- The fixed axle on which both door leaves of a robot's cabin turn.
- It stands between two level 3 mm steel floors, 82 mm apart. On the axis the lower one has a 6.1 mm hole, the upper one 6.6 mm.
- Two gears turn on it, one above the other, each on two flanged dry bushes with a 12 mm bore. The stack is 48 mm high from the lower floor, and needs 0.3 to 0.5 mm of end play.
- The gears must go on from above before the upper floor is fitted, and must not ride up.
- Loads: about 100 N sideways from the gear teeth, and up to 490 N downward from goods on the upper floor.
- Spilled drinks are possible. No lubrication. 2,400 a year.

Dry bushes need a smooth, true shaft that won't rust, so this is 303 stainless, turned and then ground centreless to 11.96 mm. That leaves 0.04 mm in the bushes. One diameter from end to end lets the gears drop on and the grinder run straight through.

A 9 mm groove for a retaining clip starts 48.4 mm above the lower floor, which gives the 48 mm stack 0.4 mm of play.

Each end has an M6 thread 12 mm deep, so the spindle also ties the floors together and props the upper one. At the groove, 490 N on 64 mm² is 8 MPa. Sideways, 100 N at mid-length gives about 2.1 N m; even taken at the groove that is 29 MPa.

The 6.1 mm hole below fits the screw closely and so sets the axis. The looser upper hole lets the other floor find its place.

CAD program (build123d, mm):

```python
"""Door spindle."""

import math
from build123d import *

CABIN_Z = 328
FLOOR_Z, PLATE = 240, 3
FLOOR_TOP = FLOOR_Z + PLATE
CABIN_FLOOR_Z = CABIN_Z - PLATE
TAP_DRILL = {3: 2.5, 4: 3.3, 5: 4.2, 6: 5}
PITCH = {3: 0.5, 4: 0.7, 5: 0.8, 6: 1}
EDGE_BREAK = 0.5
RUNNING_PLAY = 0.04
POST_THREAD_DEPTH = 12
BUSH_BORE = 12
BUSH_FLANGE = 1
GEAR_LENGTH = 22
GEAR_Z = (FLOOR_TOP + BUSH_FLANGE, FLOOR_TOP + 3 * BUSH_FLANGE + GEAR_LENGTH)
CLIPS = {6: (12, 0.7), 9: (18.5, 1.1)}  # DIN 6799 by groove diameter: outside, thickness
GEAR_PLAY = 0.4


def tan(degrees):
    return math.tan(math.radians(degrees))


def peg(start, way, diameter, length, draft=0.0):
    """A round boss or core pin; it widens from start by draft."""
    plane = Plane(start, z_dir=way)
    if not draft:
        return Solid.make_cylinder(diameter / 2, length, plane)
    return Solid.make_cone(diameter / 2, diameter / 2 + length * tan(draft), length, plane)


def blind_thread(mouth, way, thread, depth):
    """A blind tapped hole: the thread, and the tap drill's hole four pitches deeper."""
    return [peg(mouth, way, thread, depth), peg(mouth, way, TAP_DRILL[thread], depth + 4 * PITCH[thread])]


def turned(outline, threads=()):
    """A piece turned from its outline (radius, z), with blind threads (z, way, thread, depth) in its ends."""
    with BuildPart() as piece:
        with BuildSketch(Plane.XZ):
            Polygon((0, outline[0][1]), *outline, (0, outline[-1][1]), align=None)
        revolve(axis=Axis.Z)
        for z, way, thread, depth in threads:
            add(blind_thread((0, 0, z), (0, 0, way), thread, depth), mode=Mode.SUBTRACT)
    return piece.part


def rod_outline(*steps):
    """The outline of a stepped rod, from (diameter, z at which it ends); both ends are chamfered."""
    starts = [0, *(end for _, end in steps)]
    points = [point for (d, end), start in zip(steps, starts) for point in ((d / 2, start), (d / 2, end))]
    (first, _), (last, length) = points[0], points[-1]
    return [(first - EDGE_BREAK, 0), (first, EDGE_BREAK), *points[1:-1], (last, length - EDGE_BREAK), (last - EDGE_BREAK, length)]


def tapped_rod(*steps, lower=POST_THREAD_DEPTH):
    return turned(rod_outline(*steps), [(0, 1, 6, lower), (steps[-1][1], -1, 6, POST_THREAD_DEPTH)])


def clip_groove(diameter, groove, z):
    """The steps of a rod up to the end of a DIN 6799 groove that starts at z."""
    return (diameter, z), (groove, z + CLIPS[groove][1] + 0.05)


CABIN_POST = CABIN_FLOOR_Z - FLOOR_TOP
SPINDLE_CLIP_Z = GEAR_Z[1] + GEAR_LENGTH + BUSH_FLANGE + GEAR_PLAY
SPINDLE_STEPS = (*clip_groove(BUSH_BORE - RUNNING_PLAY, 9, SPINDLE_CLIP_Z - FLOOR_TOP), (BUSH_BORE - RUNNING_PLAY, CABIN_POST))

result = tapped_rod(*SPINDLE_STEPS)
```
